Coolant mist must stay out of the robot's elbow box, which is full of plugs and has a screwed cover at the back. Please design the seal between the two. All positions count from the middle of the box's rear face.

That face is 124 mm wide and 192 high, with 20 mm corners. Its opening is 96 mm wide and runs from 67 mm below the middle to 85 mm above. A sheet-metal foot, 60 mm wide and 3 mm thick, is screwed on the face below the opening, and reaches down to 80 mm below the middle. The cover's rim is 124 by 190 mm with a 5 mm wall, thickened round its screws. Six M4 screws sit at ±54.5 mm across and at −58, 0 and +58 mm in height. Fitters take the cover off for service. 400 a year.

A flat ring does the job, since both faces are flat. I choose 1 mm NBR sheet, which stands oil and coolant, cut on a steel-rule die. Six M4 screws squeeze it to about 0.85 mm.

The outside is 123 by 189 mm with 20 mm corners, half a millimetre inside the cover's edge, so that no rubber shows or catches. The six holes are 4.5 mm, and the ring is 13.5 mm wide along the sides, which leaves more than 4 mm of rubber on either side of each hole.

The window can't simply copy the box's opening, because the sheet-metal foot below it would then lie under the seal and lift it. I make the window 96 by 169 mm, centred on the face. Its lower edge passes 4.5 mm below the foot. At top and bottom a 10 mm band remains, twice the cover's wall.

The part in CadQuery (millimetres):

```python
"""Elbow gasket. The middle of the box's rear face lies at x = 0, y = 153, z = 72; y points up, and z out of the box."""

import cadquery as cq

CLEARANCE = {3: 3.4, 4: 4.5, 5: 5.5, 6: 6.6, 8: 9, 10: 11, 12: 13.5}
GASKET = (1, 0.85)

ELBOW_X, ELBOW_Z, ELBOW_HALF, ELBOW_CORNER = (-72, 116), (57, 249), 62, 20
ELBOW_OPENING = (96, 152, 10, (0, 162))
ELBOW_MIDDLE = sum(ELBOW_Z) / 2
GASKET_RIM = 10
COVER_SCREWS = [(y, ELBOW_MIDDLE + z) for y in (-54.5, 54.5) for z in (-58, 0, 58)]


def gasket_from(face, gasket):
    """A gasket is drawn as cut, evenly into the two faces that squeeze it."""
    return face - (gasket[0] - gasket[1]) / 2


def prism(width, height, radius, start, thickness):
    return (
        cq.Workplane("XY", origin=(0, ELBOW_MIDDLE, start))
        .rect(width, height)
        .extrude(thickness)
        .edges("|Z")
        .fillet(radius)
    )


width, height = 2 * ELBOW_HALF - 1, ELBOW_Z[1] - ELBOW_Z[0] - 3
start = gasket_from(-ELBOW_X[0], GASKET)

opening = prism(ELBOW_OPENING[0], height - 2 * GASKET_RIM, ELBOW_OPENING[2], start, GASKET[0])
screw_holes = (
    cq.Workplane("XY", origin=(0, 0, start))
    .pushPoints(COVER_SCREWS)
    .circle(CLEARANCE[4] / 2)
    .extrude(GASKET[0])
)

result = prism(width, height, ELBOW_CORNER, start, GASKET[0]).cut(opening).cut(screw_holes)
```
